A plastic cover with a 3 mm wall closes the motor box of a robot's base, and this seal keeps dust out between the cover's rim and the milled iron face. The rim measures 200 × 162 mm with 6 mm corners; from its centre, M4 screws stand at x = −91, −5 and 91 and y = ±73, each inside a foot 7 mm across that holds the rim 1 mm off the iron. The cover comes off for service, so the seal must survive being squeezed again, and 1,500 are needed a year.

The feet fix the gap at 1 mm, so the seal only has to be thicker and soft. Sponge sheet of 1.5 mm is squeezed by a third, fills small waves in the plastic rim and springs back when the cover comes off. It is flat with plain holes, so one stroke of a steel-rule die cuts it.

The strip is 4.4 mm wide. It starts 0.6 mm inside the rim's edge, so it doesn't show, and runs 2 mm past the 3 mm wall, so a seal laid slightly askew still lies under it.

At the screws the strip widens to a radius of 8.25 mm. The holes are 7.6 mm, which clears the feet by 0.3 mm all round and leaves over 3 mm of sponge on every side.

CAD program (CadQuery, mm):

```python
"""Base gasket."""

import cadquery as cq


def grid(xs, ys):
    return [(x, y) for x in xs for y in ys]


CLEAR = {3: 3.4, 4: 4.5, 5: 5.5, 6: 6.6, 8: 9, 10: 11}
HEAD = {3: (5.5, 2.5), 4: (7, 3), 5: (8.5, 4), 6: (10, 5), 8: (13, 6)}  # ISO 4762: head, key
BOX_COVER = [(0, 100, 81), (12, 99.6, 80.4), (24, 99.2, 79.4), (36, 98.8, 76.8), (46, 98.3, 71.5), (53, 97.5, 63.5), (58, 96, 53), (61, 93.5, 41)]
BOX_SCREWS = grid((-91, -5, 91), (-73, 73))

SPONGE = 1.5  # squeezed to 1 by the cover's feet


def gasket(x, y, r, screws, m, width=5):
    opening = (
        cq.Workplane("XY")
        .rect(2 * (x - width), 2 * (y - width))
        .extrude(SPONGE)
        .edges("|Z")
        .fillet(r - width)
    )
    bosses = (
        cq.Workplane("XY")
        .pushPoints(screws)
        .circle(CLEAR[m] / 2 + max(6, 1.2 * m))
        .extrude(SPONGE)
    )
    return (
        cq.Workplane("XY")
        .rect(2 * (x - 0.6), 2 * (y - 0.6))
        .extrude(SPONGE)
        .edges("|Z")
        .fillet(r - 0.6)
        .cut(opening.cut(bosses))
        .pushPoints(screws)
        .circle(HEAD[m][0] / 2 + 0.3)
        .cutBlind(SPONGE)
    )


_, x, y = BOX_COVER[0]

result = gasket(x, y, 6, BOX_SCREWS, 4)
```
